Please design the gear that drives the arm crank of a dancing toy. It turns the crank's steel shaft at about 48 rpm, at 1/2.5 of the speed of the pinion that drives it.

Take the shoulder on the shaft as zero, outward positive. The shaft is 3.5 mm thick up to the shoulder and 2.5 mm beyond it, knurled for a press fit, and the gear goes on from the outer end. The driving pinion is acetal, with 20 unshifted teeth of module 0.5 and a 20 degree pressure angle. It reaches from 0 to 3, on an axle 17.5 mm away. The gearbox lid has its flat inner face at 3.2, and the case has a boss face at −0.2.

A slip clutch further on limits the torque here to 15 mN m. The gearbox is greased and closed for life. The quantity is 400,000 a year.

A ratio of 2.5 from 20 teeth needs 50 teeth, and at module 0.5 the centres come out at the given 17.5 mm. No profile shift is needed. The teeth are thinned by 0.05 mm for backlash.

The load is small: 15 mN m at a pitch radius of 12.5 mm is 1.2 N on the teeth. A face of 2.5 mm is ample. The gear is moulded in PA6, because the pinion is acetal and unlike plastics run better together.

The bore is 2.42 mm for the 2.5 mm shaft, a press fit that carries the torque without a key. It is 3 mm long, with a chamfer at the shoulder end, where the shaft enters.

The hub, 6 mm across, stands 0.5 mm past the teeth. It leaves 0.2 mm to the lid, so if the shaft drifts outward only this small ring rubs, close to the axis, and the toothed disc stays 0.5 mm clear.

The model, in CadQuery:

```python
"""Crank gear."""

import math
import cadquery as cq

GRIP = 0.08
LEAD_IN = 0.3
MODULE = 0.5
BACKLASH = 0.1
WHEEL_FORM = (1.1, 1.35)  # addendum and dedendum, in modules
CRANK_TEETH = 50
FACE_W, HUB_W = 2.5, 3
HUB_D = 6
SHAFT_D = 2.5


def polar(r, angle):
    return r * math.cos(math.radians(angle)), r * math.sin(math.radians(angle))


def toothed(teeth, width):
    """An involute spur gear along Z, with a tooth on +X."""
    pitch, alpha, (addendum, dedendum) = MODULE * teeth / 2, math.radians(20), WHEEL_FORM
    base, root, tip = pitch * math.cos(alpha), pitch - MODULE * dedendum, pitch + MODULE * addendum
    thinned = BACKLASH / 2

    def involute(r):
        a = math.acos(min(base / r, 1))
        return math.tan(a) - a

    def half(r):
        return math.degrees((MODULE * math.pi / 2 - thinned) / (2 * pitch) + involute(pitch) - involute(r))

    radii = (root, (max(root, base) + tip) / 2, tip)
    outline = cq.Workplane("XY").moveTo(*polar(root, half(root) - 360 / teeth))
    for k in range(teeth):
        a = k * 360 / teeth
        rise, fall = ([polar(r, a + way * half(r)) for r in radii] for way in (-1, 1))
        outline = (
            outline.lineTo(*rise[0])
            .threePointArc(rise[1], rise[2])
            .lineTo(*fall[2])
            .threePointArc(fall[1], fall[0])
        )
    return outline.close().extrude(width)


gear = toothed(CRANK_TEETH, FACE_W)
gear = gear.union(cq.Workplane("XY", origin=(0, 0, FACE_W)).circle(HUB_D / 2).extrude(HUB_W - FACE_W))

# A hole along Z, with a lead-in at its mouth.
bore_d = SHAFT_D - GRIP
gear = gear.faces("<Z").workplane(origin=(0, 0, 0)).cskHole(bore_d, bore_d + 2 * LEAD_IN, 90)

result = gear
```
